When a finger presses a plunger in a compass case, this part must touch the edge of the swinging card and calm it, then spring clear. It lies in a bore of 23.2 mm radius round a card of 22.4 mm radius; with the plunger at 0°, two 1 mm rivets hold it at 36° and 45°, and heights count from the rivets. The plunger, 1.2 mm up, moves 0.7 mm inward with a touch of no more than 3 N; the level card's edge lies 3.3 to 3.6 mm up but may tilt 3.5 mm either way, between a floor 5 mm below and a glass 7.1 mm above.

A soft spring that fits in a gap of 0.8 mm has to be a thin strip. Phosphor bronze of 0.3 mm, cut by laser and curved to the bore, leaves 0.5 mm to the card.

The strip runs from 5° beyond the plunger to 50°. Its free span from the nearer rivet's head to the plunger is about 13.6 mm. At 8 mm width, closing the 0.5 mm gap takes 3EI × 0.5/L³, about 1.2 N, within the 3 N limit; only the last few hundredths of a millimetre of the stroke exceed it, as the card can then yield no further. The full 0.7 mm stroke bends it to about 190 MPa, well within what spring bronze bears, so it returns.

The 8 mm height is there for the tilted card: the strip reaches from 1.6 mm below the rivets to 6.4 mm above, and meets the edge up to nearly 8° of tilt. Two 1.1 mm holes take the rivets; two of them keep the strip from turning.

The part in FreeCAD (millimetres):

```python
"""Brake leaf. Its root, at 0° on the x axis, lies 32° counter-clockwise from the plunger, seen from above; z = 0 is the rivets' height."""

import FreeCAD as App
import Part
from FreeCAD import Vector

PLAY = 0.1
FOIL = 0.3
BORE_R = 23.2
LEAF_FREE = 37
LEAF_FIXED = 18
LEAF_W = 8
LEAF_BELOW = 1.6
LEAF_RIVETS, LEAF_RIVET_D = (4, 13), 1  # angles from the leaf's root

ORIGIN = Vector(0, 0, 0)
Z = Vector(0, 0, 1)

section = Part.Face(Part.makePolygon([
    Vector(BORE_R - FOIL, 0, -LEAF_BELOW),
    Vector(BORE_R - FOIL, 0, LEAF_W - LEAF_BELOW),
    Vector(BORE_R, 0, LEAF_W - LEAF_BELOW),
    Vector(BORE_R, 0, -LEAF_BELOW),
    Vector(BORE_R - FOIL, 0, -LEAF_BELOW),
]))
leaf = section.revolve(ORIGIN, Z, LEAF_FREE + LEAF_FIXED).rotated(ORIGIN, Z, -LEAF_FREE)

rivet = Part.makeCylinder((LEAF_RIVET_D + PLAY) / 2, BORE_R + 1, ORIGIN, Vector(1, 0, 0))
for a in LEAF_RIVETS:
    leaf = leaf.cut(rivet.rotated(ORIGIN, Z, a))

result = leaf
Part.show(result)
```
